- Joins a steel mast tube, 60 mm outside and 54 inside, to the moving slider of a ball-screw lift.
- Datum: mast axis and the slider's flat top.
- The slider has M6 threads at (±46, ±27).
- A ball nut 36 mm in diameter stands 21 mm out of the slider on the axis, and its 20 mm screw runs up inside the tube.
- Bush flanges on the slider begin 45 mm to each side, in y.
- Two posts with M8 studs, 8 mm long, stand on this part at (±47, 0). They push down with up to 2,700 N together when the mast reaches its upper stop.
- The tube is 593.5 mm long. Its upper part passes a guide, whose top is 493 mm above this part when the mast is down, with 0.5 mm of play all round, so it must stand square.
- Moment at the foot in a quick stop down a ramp: 53 N m, lengthwise (about y).
- 60 a year.

Squareness is the hard part. An error of 0.1 mm across a 120 mm foot leans the tube by 0.4 mm at the guide when the mast is down, which uses up most of the play there. Welding a tube to a plate distorts it by more than that, so the underside is ground square to the tube afterwards. The plate starts at 10 mm and ends at 9.5.

It is laser-cut from S235, which welds well to the tube. At 120 x 76 mm it stays 7 mm clear of the bush flanges. The 54 mm hole matches the tube's bore, and lets the ball nut and screw pass.

Four 6.6 mm holes take the M6 screws. With rows 92 mm apart, the moment puts about 290 N on each screw. The posts' M8 studs screw into the plate between them, and their push goes straight down into the slider.

The part in CadQuery (millimetres):

```python
"""Mast foot."""

import cadquery as cq


def grid(xs, ys):
    return [(x, y) for x in xs for y in ys]


def corners(x, y):
    return grid((-x, x), (-y, y))


CLEAR = {3: 3.4, 4: 4.5, 5: 5.5, 6: 6.6, 8: 9, 10: 11, 12: 13.5}  # ISO 273 clearance holes
GROUND = 0.5
STOPS = [(-47, 0), (47, 0)]
MAST_D, MAST_WALL, MAST_FOOT, MAST_FOOT_T, MAST_BOLTS = 60, 3, (120, 76), 10 - GROUND, corners(46, 27)

foot = (
    cq.Workplane("XY")
    .rect(*MAST_FOOT)
    .extrude(MAST_FOOT_T)
    .edges("|Z")
    .fillet(10)
)
foot = (
    foot.faces(">Z")
    .workplane(origin=(0, 0, MAST_FOOT_T))
    .hole(MAST_D - 2 * MAST_WALL)
    .pushPoints(MAST_BOLTS)
    .hole(CLEAR[6])
    .pushPoints(STOPS)
    .hole(8)
)

result = foot
```
